Design the moving plate of a motor's holding brake. Springs push it on a friction disc; an electromagnet pulls it back 0.2 mm.

- Magnet: 94 mm across, inner pole from 26 to 49 mm, outer pole from 72 mm to the rim.
- Six springs, 8 mm across, on an 83 mm circle; 735 N together.
- Three fixed posts, 7 mm across, on the same circle, midway between springs. They guide the plate and stop it turning; their length can be cut to suit.
- Disc: rubs from 58 to 74 mm and drags the plate with about 8.5 N m when new and dry.
- A rotating hub, 38 mm across, reaches 2.5 mm past the disc into the plate's plane and must never touch it.
- Dry, warm, 3,000 a year.

The plate closes the magnet's circuit, so it is soft S235 and not a hardened steel, which would carry less flux. At the inner pole's edge it offers π x 49 x 4.7 = 724 mm² of section. The plate's face opposite that pole is 629 mm², so the thickness is not the bottleneck. The bore is, and the hub needs it: the pole itself has π/4 x (49² - 26²) = 1,355 mm².

It is laser-cut from 5 mm sheet, tumbled, and ground on both faces to 4.7 mm. With a 0.2 mm gap, flat and parallel faces matter more than the outline.

The 95 mm outside covers the magnet and gives the springs a seat. Three open notches, 7.5 mm wide, slide on the posts with 0.25 mm a side. Each post takes 8,500 / (3 x 41.5) = 68 N.

The 40 mm bore clears the hub by 1 mm, and the play on the posts takes up only about 0.3 mm of that.

CAD program (FreeCAD, mm):

```python
"""Pressure plate."""

import FreeCAD as App
import Part
from FreeCAD import Vector

BRAKE_D = 95
BRAKE_CIRCLE = 83
PRESSURE_T = 4.7
PRESSURE_BORE = 40
SPACER_D = 7
SPACER_PLAY = 0.5


def oblong(x0, y0, x1, y1, radius):
    box = Part.makeBox(x1 - x0, y1 - y0, PRESSURE_T + 2, Vector(x0, y0, -1))
    upright = [e for e in box.Edges if e.BoundBox.ZLength > PRESSURE_T]
    return box.makeFillet(radius, upright)


def ring(inside, outside):
    disc = Part.makeCylinder(outside / 2, PRESSURE_T)
    bore = Part.makeCylinder(inside / 2, PRESSURE_T + 2, Vector(0, 0, -1))
    return disc.cut(bore)


PRESSURE_NOTCH = oblong(
    BRAKE_CIRCLE / 2 - (SPACER_D + SPACER_PLAY) / 2,
    -(SPACER_D + SPACER_PLAY) / 2,
    BRAKE_D / 2 + SPACER_D,
    (SPACER_D + SPACER_PLAY) / 2,
    SPACER_D / 2,
)

plate = ring(PRESSURE_BORE, BRAKE_D)
for angle in (0, 120, 240):
    plate = plate.cut(PRESSURE_NOTCH.rotated(Vector(0, 0, 0), Vector(0, 0, 1), angle))

# The first notch is at 30 degrees
plate.rotate(Vector(0, 0, 0), Vector(0, 0, 1), 30)

result = plate
Part.show(result)
```
